One end of a gantry robot's bridge rides on this part. Datum: the guide blocks' tops; x outward from the runway's centreline, y along it from the mast. This is the left end: seen from above with y pointing away, x points left.

- Below: three blocks at x 25, y −530, 0 and 530, M8 on a 50 square, 70 wide.
- Above: two welded beams, 150 wide, at y ±385, each bringing 5.2 kN.
- Rack drive: axis x −101, y −680; 90 mm boss, adjustable ±3 in x; M10 on 92 (x) by 146 (y).
- Switches, M12 x 1: x −28, y −870 and −570. Oil brush, M12 x 1: x −71, y −800.
- Junction box, M5: x −35 and 95, y 145.
- Buffer pads on the end faces, y −900 and 590: two M8 each, 40 apart about x 25.
- Welded: cable plates to the edge x 110; pump stand at (50, −820).

Blocks need a flat seat after welding. Yearly need: 20.

Everything is bolted or welded to one flat piece, so it is a plate: S235, 20 mm thick, laser-cut to 280 x 1,490 mm. The ends and outer edge follow the neighbours. The inner edge lies at x −170, 23 mm beyond the drive's screws.

Each beam lands between two blocks. Its 5.2 kN bends the plate with 5,200 x 385 x 145 / 530 = 0.55 kN m, or 29 MPa across the full width.

Welding the beams on will warp the plate. A lane 80 mm wide is therefore ground 0.5 mm deep along the underside, and the 70 mm blocks seat only there. The holes are drilled in a jig after welding for the same reason.

The drive's opening is 104 mm. That leaves 4 mm round the 90 mm boss when it is shifted its full 3 mm. The pads' M8 threads run into the end faces at mid-thickness.

The part in build123d (millimetres):

```python
"""Left truck plate. Outward is -x here, so every x of the brief changes its sign; the guide blocks seat on z = 0, in the ground lane."""

from build123d import *

STRIKER_BOLTS = [(-20, -10), (20, -10)]
BLOCK_LANE = 80
GRINDING_STOCK = 0.5
RAIL_OUT = 25
X_RAIL = dict(length=7480, holes=94, w=34, h=29, waist=25, top=55, gap=7.5, block_w=70, block_l=112, steel=80, bolts=50, deep=12)  # profile rail 35
MODULE = 3
PINION_TEETH = 20
RACK_LINE = 26
RACK_BACK = -45
PINION_R = MODULE * PINION_TEETH / 2
PINION_OUT = RACK_BACK - RACK_LINE - PINION_R
SLOW_AHEAD = 330
LIMIT_AHEAD = 30
X_DOG_OUT = -28
OILER_OUT = RACK_BACK - RACK_LINE
X_OILER_Y = -800
TRUCK_X, TRUCK_Y, TRUCK_T, X_BLOCKS = (-170, 110), (-900, 590), 20 - GRINDING_STOCK, (-530, 0, 530)
X_DRIVE_Y, X_SENSOR_Y = -680, -720
DRIVE_BOLTS = (92, 146)
DRIVE_PORT = 104
BOX_BOLTS = 130
BRIDGE_BOX_AT = (30, 145)
PITCH = {4: 0.7, 5: 0.8, 6: 1, 8: 1.25, 10: 1.5, 12: 1.75, 16: 2, 20: 2.5}
CLEAR = {4: 4.5, 5: 5.5, 6: 6.6, 8: 9, 10: 11, 12: 13.5, 16: 17.5, 20: 24}
HIGH = (Align.CENTER, Align.CENTER, Align.MAX)
UP = (0, 0, 1)
RIGHT = (1, 0, 0)
LEFT = (-1, 0, 0)
AWAY = (0, 1, 0)
NEAR = (0, -1, 0)


def grid(w, h, x=0, y=0):
    return [(x + i * w / 2, y + j * h / 2) for i in (-1, 1) for j in (-1, 1)]


def row_of(count, pitch):
    return [(k - (count - 1) / 2) * pitch for k in range(count)]


def middle(span):
    return (span[0] + span[1]) / 2


def length(span):
    return span[1] - span[0]


def at(x=0, y=0, z=0, way=UP, along=None):
    """A place whose z points along way and whose x points along."""
    return Plane((x, y, z), x_dir=along or (AWAY if way[0] else RIGHT), z_dir=way).location


def holes(d, points):
    """Round holes in the open sketch."""
    with Locations(*points):
        Circle(d / 2, mode=Mode.SUBTRACT)


def bore(d, depth, places):
    """Flat-bottomed holes in the open part, sunk from each place."""
    with Locations(*places):
        Cylinder(d / 2, depth, align=HIGH, mode=Mode.SUBTRACT)


def tap(d, depth, places):
    """Blind tapped holes: the thread, and the tap drill three pitches deeper."""
    bore(d, depth, places)
    bore(round(d - PITCH[d] + 0.01, 1), depth + 3 * PITCH[d], places)


X_BLOCK_BOLTS = [p for y in X_BLOCKS for p in grid(X_RAIL["bolts"], X_RAIL["bolts"], RAIL_OUT, y)]
SENSOR_SPACING = SLOW_AHEAD - LIMIT_AHEAD
X_SENSORS = [(X_DOG_OUT, X_SENSOR_Y + y) for y in row_of(2, SENSOR_SPACING)]
X_OILER = (OILER_OUT, X_OILER_Y)
BRIDGE_BOX_BOLTS = [(BRIDGE_BOX_AT[0] + s * BOX_BOLTS / 2, BRIDGE_BOX_AT[1]) for s in (-1, 1)]


def truck_strikers(s):
    return [at(s * RAIL_OUT, y, TRUCK_T, way, along) for y, way, along in zip(TRUCK_Y, (NEAR, AWAY), (RIGHT, LEFT))]


def striker_screws(places):
    return [place * Pos(x, y) for place in places for x, y in STRIKER_BOLTS]


s = -1

outward = lambda points: [(s * x, y) for x, y in points]
with BuildPart() as plate:
    with BuildSketch(Plane.XY.offset(-GRINDING_STOCK)):
        with Locations((s * middle(TRUCK_X), middle(TRUCK_Y))):
            RectangleRounded(length(TRUCK_X), length(TRUCK_Y), 10)
        holes(CLEAR[8], outward(X_BLOCK_BOLTS))
        holes(DRIVE_PORT, outward([(PINION_OUT, X_DRIVE_Y)]))
        holes(10, outward(grid(*DRIVE_BOLTS, PINION_OUT, X_DRIVE_Y)))
        holes(12, outward([X_OILER]))
        if s < 0:
            holes(12, outward(X_SENSORS))
            holes(5, outward(BRIDGE_BOX_BOLTS))
    extrude(amount=TRUCK_T + GRINDING_STOCK)
    with Locations((s * RAIL_OUT, middle(TRUCK_Y))):
        Box(BLOCK_LANE, length(TRUCK_Y), GRINDING_STOCK, align=HIGH, mode=Mode.SUBTRACT)
    tap(8, 16, striker_screws(truck_strikers(s)))

result = plate.part
```
